- This part closes the greased gear case in the left wheel arm of a robot cleaner, and takes the pull of the arm's spring.
- Datum: the arm's pivot axis, at the case's flat rim. Outboard is positive, and the wheel is up.
- Gears stand out to 6.8 mm. Two 2 mm gear pins, 13.4 behind and 7.8 up, 31.4 behind and 9.0 up, end at 9.0 mm and need support there.
- A 3 × 8 mm steel pin on the pivot axis, starting at the rim, turns in a fixed seat beyond 4.6 mm.
- The case takes three 2.2 mm screws with 4.2 mm heads: 5 ahead of the pivot and 14.4 up, 21.5 behind and 9.8 down, 58.6 behind and 21 up.
- The spring hooks on 35 mm above and 9.1 mm ahead of the pivot, 1.5 mm outboard, and pulls 11 N to the rear.
- The arm drops 29 degrees. It may stop on a fixed edge 13 mm behind the pivot and 26 to 28 mm above it.
- Room: 4.6 mm outboard round the pivot, 10.2 mm over the gears.
- 150,000 a year.

The spring pulls all its life, so creep decides the material: nylon with 30% glass, injection moulded.

A 3 mm thick horn rises from the flange to an eye of 2.4 mm for the spring's hook. Its weakest place is beside a screw head, where about 8 mm of width is left. There 11 N × 20.6 mm gives 227 N mm, on 3 × 8² / 6 = 32 mm³, or about 7 MPa. The horn's rear edge is set so that it stands upright when the arm has dropped 29 degrees, and lands flat on the fixed edge. That saves a separate stop.

The flange is 1.6 mm thick. Over the gears it rises to 8.6 mm, with small bosses to 9.8 mm that take the pins' ends in blind holes. The pins are a loose fit here, so the cover goes on by hand. The pivot pin is pressed 4.3 mm deep into its own boss.

The model, in CadQuery:

```python
"""Left arm cover. The origin is on the pivot axis, 6.2 inboard of the case's rim; x runs to the rear, y up and z outboard."""

import math
import cadquery as cq

WALL = 2
THIN = 1.6
DRAFT = 1
RIB_DRAFT = 0.6
CORNER_R = THIN / 2
PLAY, PRESS, LIGHT_PRESS, LEAD_IN, LAND = 0.2, 0.04, 0.02, 0.3, 2.8  # a light press, for thin pins in stiff plastics
VESTIGE = 0.6  # room for the stub of a gate
CLEAR, BOSS, HEAD = 2.5, 4.8, 4.2  # 2.2 thread-forming screws, ISO 7049
STAGE_1, STAGE_2 = (0.5, 12, 50, 2.1, 4.6), (0.6, 12, 48, 5, 8)
WHEEL_STAGE = (0.8, 12, 42, 8.4, 12.8)
SHIFT = 0.3
GEAR_PIN = (2, 16)
PIN_ROOF = 15.4
PIN_BOSS = 16
CASE_SEAM = 6.2
CASE_DEPTH = 14.8
NOSE_R = 12.4
GEAR_ROOM = 0.7
AXLE_GATE_R = 4.8
ARM_L = 51
ARM_DROP = 29
ARM_ARCH = 30
ARM_SCREWS = [(-5, 14.4), (21.5, -9.8), (58.6, 21)]
PIVOT_PIN, PIVOT_BOSS = (3, 8), 10.5
HORN, HORN_R, HORN_T = (9, 35), 4, 3  # the horn's eye with the wheel down
HORN_EYE = 2.4


def polar(r, a, about=(0, 0)):
    return (about[0] + r * math.cos(math.radians(a)), about[1] + r * math.sin(math.radians(a)))


def discs(d, z0, z1, *centres, draft=0):
    return cq.Workplane(origin=(0, 0, z0)).pushPoints(centres).circle(d / 2).extrude(z1 - z0, taper=draft)


def wrap(z0, z1, draft, *circles):
    """A band round circles (x, y, radius), given anticlockwise. It has their size at z0 and narrows toward z1."""
    ways = [math.degrees(math.atan2(b[1] - a[1], b[0] - a[0]) - math.acos((a[2] - b[2]) / math.dist(a[:2], b[:2])))
            for a, b in zip(circles, circles[1:] + circles[:1])]
    outline = cq.Workplane(origin=(0, 0, z0)).moveTo(*polar(circles[0][2], ways[-1], circles[0]))
    for a, b, come, go in zip(circles, circles[1:] + circles[:1], ways[-1:] + ways, ways):
        middle = come + ((go - come) % 360) / 2
        outline = outline.threePointArc(polar(a[2], middle, a), polar(a[2], go, a)).lineTo(*polar(b[2], go, b))
    return outline.close().extrude(z1 - z0, taper=draft)


def slot(z0, z1, draft, a, b, width):
    return wrap(z0, z1, draft, (*a, width / 2), (*b, width / 2))


def bore(d, mouth, end, at=(0, 0), drafted=False):
    """The room of a seat, with a lead-in at its mouth. A drafted one keeps a straight land at its end."""
    way = math.copysign(1, end - mouth)
    r, land = d / 2, []
    if drafted:
        taper = abs(end - mouth) - LEAD_IN - LAND
        r += PRESS / 2 + taper * math.tan(math.radians(RIB_DRAFT))
        land = [(d / 2, end - way * LAND)]
    profile = [(0, mouth), (r + LEAD_IN, mouth), (r, mouth + way * LEAD_IN), *land, (d / 2, end), (0, end)]
    return cq.Workplane("XZ").polyline(profile).close().revolve(360, (0, 0, 0), (0, 1, 0)).translate((*at, 0))


def centre_distance(stage):
    return stage[0] * (stage[1] + stage[2]) / 2


def case_radius(stage):
    return stage[0] * (stage[2] / 2 + 1 - SHIFT) + GEAR_ROOM + THIN


def train(span, arch, last):
    """Centres of motor, first gear, second gear and output."""
    first, b, c = polar(centre_distance(STAGE_1), arch), centre_distance(STAGE_2), centre_distance(last)
    d, way = math.dist(first, (span, 0)), math.degrees(math.atan2(-first[1], span - first[0]))
    return [(0, 0), first, polar(b, way + math.degrees(math.acos((b * b + d * d - c * c) / (2 * b * d))), first), (span, 0)]


WHEEL_TRAIN = train(ARM_L, ARM_ARCH, WHEEL_STAGE)
MOTOR, FIRST, SECOND, OUT = WHEEL_TRAIN
FLANGE_Z = CASE_SEAM + THIN
CASE_ROOF = CASE_DEPTH - THIN


def output_case(z0, z1, draft, inset=0):
    return wrap(z0, z1, draft, (*SECOND, case_radius(STAGE_2) - inset), (*OUT, case_radius(WHEEL_STAGE) - inset))


def case_plate(z0, z1, draft):
    """The plate of a gear case with an ear for each screw."""
    plate = wrap(
        z0, z1, draft,
        (*MOTOR, NOSE_R), (*OUT, NOSE_R), (*SECOND, case_radius(STAGE_2) - 0.1), (*FIRST, case_radius(STAGE_1)),
    ).union(output_case(z0, z1, draft))
    for s in ARM_SCREWS:
        nearest = min(WHEEL_TRAIN, key=lambda c: math.dist(c, s))
        plate = plate.union(slot(z0, z1, draft, s, nearest, BOSS + 0.8))
    return plate


def raised_case(z0, z1, inset):
    return output_case(z0, z1, DRAFT, inset).union(slot(z0, z1, DRAFT, FIRST, SECOND, 13.4 - 2 * inset))


def horn(z0, z1):
    """Its rear edge stands upright when the wheel is down."""
    edge = HORN[0] + HORN_R
    return (
        wrap(z0, z1, 0, (*HORN, HORN_R), (edge - 6.5, 8, 6.5))
        .cut(discs(HORN_EYE, z0, z1, HORN))
        .rotate((0, 0, 0), (0, 0, 1), ARM_DROP)
    )


HORN_TOP = CASE_SEAM + HORN_T
PIN_MOUTH = STAGE_2[4] + 2 * PLAY

cover = case_plate(CASE_SEAM, FLANGE_Z, 2)
cover = cover.union(horn(CASE_SEAM, HORN_TOP).cut(discs(HEAD + 0.6, CASE_SEAM, HORN_TOP, ARM_SCREWS[0])))

# The raised part of a gear cover, with the seats of the pins' far ends.
room = raised_case(CASE_SEAM, CASE_ROOF, THIN).faces(">Z").edges().fillet(CORNER_R)
cover = (
    cover.union(raised_case(FLANGE_Z, CASE_DEPTH, 0.1))
    .cut(room)
    .union(discs(4.4, PIN_MOUTH, CASE_ROOF, FIRST, draft=-RIB_DRAFT))
    .union(discs(5, CASE_DEPTH, PIN_BOSS, FIRST, SECOND))
    .cut(bore(GEAR_PIN[0] + 0.05, PIN_MOUTH, PIN_ROOF, FIRST, drafted=True))
    .cut(bore(GEAR_PIN[0] + 0.05, CASE_ROOF, PIN_ROOF, SECOND))
)

# the axle gear's gate runs in this recess
cover = cover.cut(discs(2 * AXLE_GATE_R + WALL, CASE_ROOF, WHEEL_STAGE[4] + VESTIGE, OUT))

cover = (
    cover.union(discs(7, FLANGE_Z, PIVOT_BOSS, MOTOR, draft=2))
    .cut(bore(PIVOT_PIN[0] - LIGHT_PRESS, PIVOT_BOSS, CASE_SEAM))
    .cut(discs(CLEAR, CASE_SEAM, FLANGE_Z, *ARM_SCREWS))
)

result = cover
```
